One hundred and twenty of these pins a year carry the inner ends of the wheel beams in a driverless carrier, each taking 11.5 kN across its axis and 1.6 kN along it in both directions while the beam rocks slightly. The datum is the rear face of a 6.35 mm steel wall with a 34.3 mm hole and four M6 threads on a 58 mm circle; the pin goes in from this side, between two ribs 103.6 mm apart. Beyond the wall it holds a spherical bearing of 30 mm bore and 22 mm width, whose near face is 14.35 mm from the datum and whose far face is clamped by a 34 mm washer under an M10 screw.

The bearing must be held both ways, so the pin has a shoulder on one side of it and a thread for the clamping screw on the other. It is turned from C45, with journal, shoulder and thread made in one chucking so that they run true.

The shoulder is 34 mm in diameter and 14.35 mm long, and fills the wall's hole. The journal is 29.98 mm and slides into the bearing. It is 21.5 mm long, 0.5 mm shorter than the bearing is wide, so the washer clamps the bearing and not the pin's end.

The load acts 14.35 + 11 = 25.35 mm from the flange. At the root of the shoulder this gives 11,500 x 25.35 / 3,859 mm³ = 76 MPa, which is low for C45.

The flange, 76 mm across and 10 mm thick, fits between the ribs and has four 6.6 mm holes for the screws.

The part in build123d (millimetres):

```python
"""Thrust pin. In the ribbed bulkhead. Its bearing is clamped to the shoulder, and takes the wheel's thrust both ways."""

import math
from build123d import *

T6 = 6.35
CLEAR = {3: 3.4, 4: 4.5, 5: 5.5, 6: 6.6, 8: 9, 10: 11, 12: 13.5}  # ISO 273, medium
PITCH = {3: 0.5, 4: 0.7, 5: 0.8, 6: 1, 8: 1.25, 10: 1.5, 12: 1.75}  # ISO 261, coarse
BAY = 210
BEAM_Y = 200
PIVOT_D = 30
PIVOT_PLAY = 0.02
PIVOT_FLANGE = 76
PIVOT_PCD = 58
BALL_W = 22
BALL_RING_W = 18
STUB_FLANGE = 10
PIN_SHOULDER = 34
PIN_NECK = T6 + BAY - BEAM_Y - (BALL_W - BALL_RING_W) / 2  # from a pin's flange to its bearing
ON, UNDER = (Align.CENTER, Align.CENTER, Align.MIN), (Align.CENTER, Align.CENTER, Align.MAX)
FLIP = Rot(180, 0, 0)


def level(z):
    return Plane.XY.offset(z)


def seats(plane, points):
    """Places on a plane; z points out of the work."""
    return [plane.location * Pos(*p) for p in points]


def under(z, points):
    """Places on a level face that looks down."""
    return [Pos(x, y, z) * FLIP for x, y in points]


def polar(r, angle):
    return r * math.cos(math.radians(angle)), r * math.sin(math.radians(angle))


def circle(d, count, start=0):
    return [polar(d / 2, start + k * 360 / count) for k in range(count)]


def each(frames, places):
    return [frame * place for frame in frames for place in places]


def under_seats(places, depth):
    """The far side of the work, so deep under each seat."""
    return each(places, under(-depth, [(0, 0)]))


STUB_SEATS = seats(level(STUB_FLANGE), circle(PIVOT_PCD, 4, 45))


def outline(plane, points, r=0):
    with BuildSketch(plane) as sketch:
        Polygon(*points, align=None)
        if r:
            fillet(sketch.vertices(), r)
    return sketch.sketch


def lathe(points):
    """Half section of a round piece about z, as (radius, z)."""
    return outline(Plane.XZ, points)


def holes(places, d, depth):
    with Locations(*places):
        Cylinder(d / 2, depth, align=UNDER, mode=Mode.SUBTRACT)


def blind(places, m, depth):
    """Blind tapped holes, drilled three pitches deeper than the thread."""
    core, end = (m - PITCH[m]) / 2, depth + 3 * PITCH[m]
    holes(places, m, depth)
    holes(places, 2 * core, end)
    with Locations(*under_seats(places, end)):
        Cone(core, 0, 0.6 * core, align=ON, mode=Mode.SUBTRACT)


def pivot_pin(neck, tip):
    """neck: the half section between journal and flange."""
    r, rim = (PIVOT_D - PIVOT_PLAY) / 2, PIVOT_FLANGE / 2
    with BuildPart() as pin:
        revolve(lathe([(0, tip), (r - 1, tip), (r, tip + 1), *neck, (rim, 0), (rim, STUB_FLANGE - 1), (rim - 1, STUB_FLANGE), (0, STUB_FLANGE)]), Axis.Z)
        holes(STUB_SEATS, CLEAR[6], STUB_FLANGE)
    return pin.part


THRUST_TIP = 0.5 - PIN_NECK - BALL_W

with BuildPart() as pin:
    add(pivot_pin([((PIVOT_D - PIVOT_PLAY) / 2, -PIN_NECK), (PIN_SHOULDER / 2, -PIN_NECK), (PIN_SHOULDER / 2, 0)], THRUST_TIP))
    blind(under(THRUST_TIP, [(0, 0)]), 10, 20)

result = pin.part
```
